- Shows the robot's state as an even band of coloured light round its tool end.
- It lies in a groove between two metal parts. The groove is 4 mm high, open to the outside at 78 mm diameter, with its floor at 73 mm.
- Eight lamps shine outward from inside the metal. Their windows are 4 mm wide and 4 mm high, and run from radius 26.5 to the groove's floor. The first is at −12°, the rest every 45°.
- The metal parts bear on each other and carry all load; this one must never be clamped.
- Splashes, wiping and knocks from outside. It is bedded in clear silicone.
- 800 a year.

The light has to get from eight points to a full ring, so ring and light guides are one piece, moulded in clear polycarbonate. It stands knocks.

The bars meet the band about 30 mm apart and it is only 2.4 mm thick, so from a plain band most light would leave straight in front of each bar: eight bright spots with dim stretches between. Opal bars would also scatter much of the light into the metal on the way. So the plastic is clear, and the band's outer face has a polished V-notch opposite each bar, 3.6 mm wide, 1.85 mm deep and over the full height, to turn the light both ways along the band. Light that leaves the notch's point square to the bar meets the curving outer face √(39² − 37.15²) = 11.9 mm on. Light that fans 10° inward from there skims the inner face and gets √(37.15² − 36.6²) + √(39² − 36.6²) = 19.8 mm, past the middle between two bars at 15.3 mm. So the whole stretch between them is fed. Bare plastic turns back only light that meets it at more than 39° from square, and the lamps' light fans out too widely for that; water or silicone in the notch would let out still more. So the notch's two faces are mirror-coated with aluminium, thin enough to pass about an eighth of the light, as the notch takes up 3.6 of every 30.6 mm. The notch is then filled flush with milky epoxy, which glows with that eighth and keeps dirt out. The rest of that face is matt, to let the light out. No masks are needed: the whole outer face is coated, and once the notches are filled, sanding takes the coating off the rest and leaves it matt. A lit sample must show an even band before the mould is cut.

- The band is 78 mm outside and 73.2 mm inside, about 2.4 mm thick.
- Eight bars, 3.6 mm wide, run inward to radius 26.5 and bring each lamp's light to the band. They also keep the ring from turning.
- Each notch is as wide as its bar, with faces at 45°. Over 10 mm of solid bar lie behind its point. The band is thinnest between the notch's face and the corner where bar meets band: 2.4 / √2 = 1.7 mm. The groove's floor, 0.1 mm behind the band, backs it there against knocks.
- It is 3.8 mm high in a 4 mm groove, so the metal parts close without touching it. The bars have 0.2 mm on each side in their windows. Silicone fills these gaps and seals them.
- All upright faces have 1° of draft and the piece has no undercut, so a plain two-part mould will do.

The part in build123d (millimetres):

```python
"""Light ring. A diffuser that lies round the tool flange's land and carries no load."""

from build123d import *

SMALL_R = 39  # outside of the small joints and the tool end
LIGHT_T = 4
TOOL_ROOM_R = 26.5
TOOL_LAND_R, WINDOW_W, LIGHT_PLAY = 36.5, 4, 0.2
LAMPS, LAMP_ANGLE = 8, -12
LIGHT_NOTCH = 1.85  # depth; at 45 degrees it opens as wide as a light guide

with BuildPart() as ring:
    with BuildSketch():
        Circle(SMALL_R)
        Circle(TOOL_LAND_R + LIGHT_PLAY / 2, mode=Mode.SUBTRACT)
        with PolarLocations(TOOL_ROOM_R, LAMPS, LAMP_ANGLE):  # a light guide to each lamp
            Rectangle(TOOL_LAND_R + 1 - TOOL_ROOM_R, WINDOW_W - 2 * LIGHT_PLAY, align=(Align.MIN, Align.CENTER))
    extrude(amount=LIGHT_T - LIGHT_PLAY, taper=1)
    with BuildSketch():  # V-notches, mirror-coated and filled, that turn each lamp's light along the band
        with PolarLocations(SMALL_R, LAMPS, LAMP_ANGLE):
            RegularPolygon(LIGHT_NOTCH, 4)
    extrude(amount=LIGHT_T - LIGHT_PLAY, taper=-1, mode=Mode.SUBTRACT)  # they widen upward, so they leave the mould with the rest

result = ring.part
```
